This cross member behind the wearer's pelvis joins the two halves of an exoskeleton, lets each of them move 21 mm either way, and is what the empty machine of about 19 kg hangs by. Measured from its centre and rear face, two sliders 30 mm tall and 12 mm thick lie against it with their backs 8 mm forward, reach inward to 72 mm from the centre at the middle setting, and are clamped by M6 screws at 105 and 135 mm to each side, while a battery and controller carrier is held to the rear face by M5 screws 86 mm to each side and 8 mm above and below the centre. In walking, the hips can twist the halves against each other with 35 N m, and 152 N m at peak; 20 are needed a year.

The sliders must move sideways but stay level, so the beam is a channel: a 7075 bar of 300 × 40 × 14 mm, milled with a groove 30.1 mm wide and 6 mm deep along its full length. The groove's flanks guide the sliders, but at 6 mm deep they are too shallow to take the twist, so the screws must. It tips each slider about its edge, 15 mm from the screws' line, and pulls each of the two screws with 35,000 / (2 × 15) = 1,170 N, and 5,070 N at peak. A stainless M6 screw of class 70 yields at about 20.1 × 450 = 9,000 N. Tightened to 6,000 N each, two of them hold a slider down up to 2 × 6,000 × 15 = 180,000 N mm, or 180 N m, so they must be of that class at least and tightened that far.

What remains behind the groove is a floor 8 mm thick. If it alone took the twist, with a torsion constant of about 6,000 mm⁴, it would see 35,000 × 8 / 6,000 = 47 MPa, and about 200 MPa at peak. Across the carrier's screws only 30 mm of width is left, and the peak nears 285 MPa, just under the shear yield of about 290; there I count on the flanks to help. Hanging 19 kg is a small load beside this.

The floor also gives both sets of screws their threads, so no nuts stand behind it. The length of 300 mm ends the beam 15 mm beyond the centres of the last screws. The groove runs out at both ends, so one straight pass cuts it.

The model, in CadQuery:

```python
"""Pelvis beam. Lies on its back, with the sliders' channel on top."""

import cadquery as cq

FRAME_Z = (80, 120)
FRAME_MID = sum(FRAME_Z) / 2
BEAM_L, BEAM_Y, BEAM_CHANNEL = 300, (211, 225), 6
SLIDER_H = 30
SLIDER_SCREWS = (105, 135)
CRADLE_SCREWS = [(x, z) for x in (-86, 86) for z in (92, 108)]

thickness = BEAM_Y[1] - BEAM_Y[0]
result = (
    cq.Workplane("XY")
    .rect(BEAM_L, FRAME_Z[1] - FRAME_Z[0])
    .extrude(thickness)
    .cut(
        cq.Workplane("XY", origin=(0, 0, thickness))
        .rect(BEAM_L, SLIDER_H + 0.1)
        .extrude(-BEAM_CHANNEL)
    )
    .cut(
        cq.Workplane("XY")
        .pushPoints([(way * x, 0) for x in SLIDER_SCREWS for way in (-1, 1)])
        .circle(6 / 2)
        .extrude(thickness)
    )
    .cut(
        cq.Workplane("XY")
        .pushPoints([(x, z - FRAME_MID) for x, z in CRADLE_SCREWS])
        .circle(5 / 2)
        .extrude(thickness)
    )
)
```
